A pane hangs from a fork that swings left and right about an upright 25 mm pin. This is the fork's upper arm.

Positions are from the pin's axis and from the fork block's mid-height:

- Fork block: 88.9 mm wide, 66 to 136 ahead of the axis, top face 50.8 up. The part is welded on that face.
- Under it, round the pin, a bush flange carries the fork's weight.
- Loads: 20 kN forward on the pin, and 6.5 kN of weight.
- Swing: 90° each way.
- Fixed cheeks stand behind the axis, 25 to 38 to either side. At this part's height they come as near as 43 behind.
- A fixed lever passes overhead, 74 up.
- Cheeks, lever and fork tilt together, 90° up and down, about a level axis 115 behind the pin. They tilt between the boom's two nose plates, 41 to 54 to either side. Tilted fully up, these plates come as near as 31.5 behind the pin's axis at this part's top.

Sixty a year, used outdoors.

The weight rests at the pin, 66 mm from the block, so the arm bends: 6.5 kN × 66 mm is 429 N m. Plate 15.88 mm thick and 88.9 mm wide there sees about 115 MPa, and the forward pull adds 14. S355 carries that well. The top ends 66.7 mm up, 7 mm under the lever.

The outline follows from the swing. Turned through 90°, a side left at the block's full half-width of 44.5 mm would strike the cheeks, which stand at 43. The boom's nose plates ask for more: with the head tilted fully up they stand at 31.5, and such a side would run about 13 mm into them. So the nose has a radius of 29 mm, and the arm keeps that half-width as far as 56 mm ahead of the axis, just past the plates' outer faces. That leaves 2.5 mm.

From there a hollow of 8 mm radius on each side leads out to the block's full width, so that no sharp corner lies where the arm bends. The stress is highest about 60 mm ahead of the axis, where the arm is 60 mm wide: 6.5 kN × 60 mm is 390 N m, which gives about 154 MPa, and the pull adds 21. S355, which yields at 355, still carries that.

The front end covers the whole block, for a long weld. But it ends flush with the block at both sides and the front, where a fillet finds no corner. So its lower edges there have a bevel of 6 mm at 45°, and the welds that fill it are dressed flush. The plate is laser-cut and then bevelled, and the pin's hole is drilled and reamed to 25 mm.

The part in CadQuery (millimetres):

```python
"""Upper fork lug.

The origin lies on the pin's axis at the plate's underside, 50.8 mm above the fork block's mid-height; y runs forward.
SLEW_Y (the pin) and BLOCK_Y (the block) count from the tilt axis, 115 mm behind the pin.
"""

import math
import cadquery as cq

T16 = 15.88
BIG_PIN = 25
SLEW_Y = 115
BLOCK_W = 88.9
BLOCK_Y = (181, 251)
ARM_X, ARM_NECK, ARM_HOLLOW = 29, 56, 8  # half-width, how far ahead it goes, and the radius beyond: the arm passes the boom's nose plates
WELD_BEVEL = 6


def fork_lug():
    x, rear, front = BLOCK_W / 2, BLOCK_Y[0] - SLEW_Y, BLOCK_Y[1] - SLEW_Y
    hollow_x = ARM_X + ARM_HOLLOW
    # the hollow turns until its tangent meets the block's rear corner
    dx, dy = x - hollow_x, rear - ARM_NECK
    turn = math.atan2(dy, dx) - math.acos(-ARM_HOLLOW / math.hypot(dx, dy))
    (mid_x, mid_y), (end_x, end_y) = [
        (hollow_x - ARM_HOLLOW * math.cos(a), ARM_NECK - ARM_HOLLOW * math.sin(a)) for a in (turn / 2, turn)
    ]
    return (
        cq.Workplane("XY")
        .moveTo(-ARM_X, 0)
        .threePointArc((0, -ARM_X), (ARM_X, 0))
        .lineTo(ARM_X, ARM_NECK)
        .threePointArc((mid_x, mid_y), (end_x, end_y))
        .lineTo(x, rear)
        .lineTo(x, front)
        .lineTo(-x, front)
        .lineTo(-x, rear)
        .lineTo(-end_x, end_y)
        .threePointArc((-mid_x, mid_y), (-ARM_X, ARM_NECK))
        .close()
        .moveTo(0, 0)
        .circle(BIG_PIN / 2)
        .extrude(T16)
    )


def make_upper_fork_lug():
    # bevel for the weld, where the plate ends flush with the block
    return (
        fork_lug()
        .faces("<Z")
        .edges()
        .filter(lambda e: e.Center().y > BLOCK_Y[0] - SLEW_Y)
        .chamfer(WELD_BEVEL)
    )


result = make_upper_fork_lug()
```
